A motorised arm turns a ball valve by pushing its lever sideways, with one pin on each side of the lever. Please design that pin.

The arm is a 2.5 mm steel plate with a slot 4.3 mm wide and 33 mm long. The user sets the pin anywhere along the slot with household tools, and it must then stay there. The lever's near face lies 2 to 14 mm from the arm's outer face. The push runs along the slot: 53 N in normal use and 108 N at peak, in either direction. Behind the arm there is free room. A 1 mm seat washer, 8 mm across, lies between pin and arm. Two pins must close to 8 mm between centres, washers included.

Indoors, with drips. Each actuator has two, so 200,000 a year.

The push runs along the slot, so only clamping force holds the pin. An M4 tail fits the 4.3 mm slot. Tightened to 2 kN, it slips at about 2,000 x 0.15 x 2 faces = 600 N, against 108 N.

The shank is 5.6 mm thick and 16 mm long. On its washer it reaches 17 mm from the arm, so it overlaps the lever by at least 3 mm. Pushed at its very tip, the shank bends at 108 x 16 / 17.2 mm³ = 100 MPa.

At 200,000 a year this is a heading job: the tail is extruded, the tip upset and the thread rolled, with no chips. The upset tip is 6.2 mm across and holds a cross recess, so a screwdriver steadies the pin while the nut is tightened. The 10.5 mm tail passes washer and arm, and leaves room for a serrated washer and a self-locking nut. Nickel plating keeps off rust.

The model, in FreeCAD:

```python
"""Handle pin."""

import FreeCAD as App
import Part
from FreeCAD import Vector

PIN_D, PIN_TIP_D, PIN_L = 5.6, 6.2, 16
PIN_TAIL = 10.5  # tightened to 2 kN, a pin slips at 600 N, against the lever's 108 N
PIN_CROSS, PIN_CROSS_W, PIN_CROSS_DEPTH = 3.8, 1, 2  # a cross recess with straight walls
PIN_THREAD = 4


def turned(profile):
    """A round piece from its half section [(r, z), ...]."""
    points = [Vector(r, 0, z) for r, z in profile]
    half = Part.Face(Part.makePolygon(points + points[:1]))
    return half.revolve(Vector(0, 0, 0), Vector(0, 0, 1), 360)


def cross(span, width, depth):
    along_x = Part.makeBox(span, width, depth, Vector(-span / 2, -width / 2, 0))
    along_y = Part.makeBox(width, span, depth, Vector(-width / 2, -span / 2, 0))
    return along_x.fuse(along_y).removeSplitter()


def handle_pin_profile(tail_d=PIN_THREAD):
    r, tail = PIN_D / 2, tail_d / 2
    return [(0, -PIN_TAIL), (tail - 0.4, -PIN_TAIL), (tail, 0.4 - PIN_TAIL), (tail, 0), (r, 0), (r, PIN_L - 2), (PIN_TIP_D / 2, PIN_L - 1), (PIN_TIP_D / 2, PIN_L - 0.3), (PIN_TIP_D / 2 - 0.3, PIN_L), (0, PIN_L)]


part = turned(handle_pin_profile())
recess = cross(PIN_CROSS, PIN_CROSS_W, PIN_CROSS_DEPTH)
part = part.cut(recess.translated(Vector(0, 0, PIN_L - PIN_CROSS_DEPTH)))

result = part
Part.show(result)
```
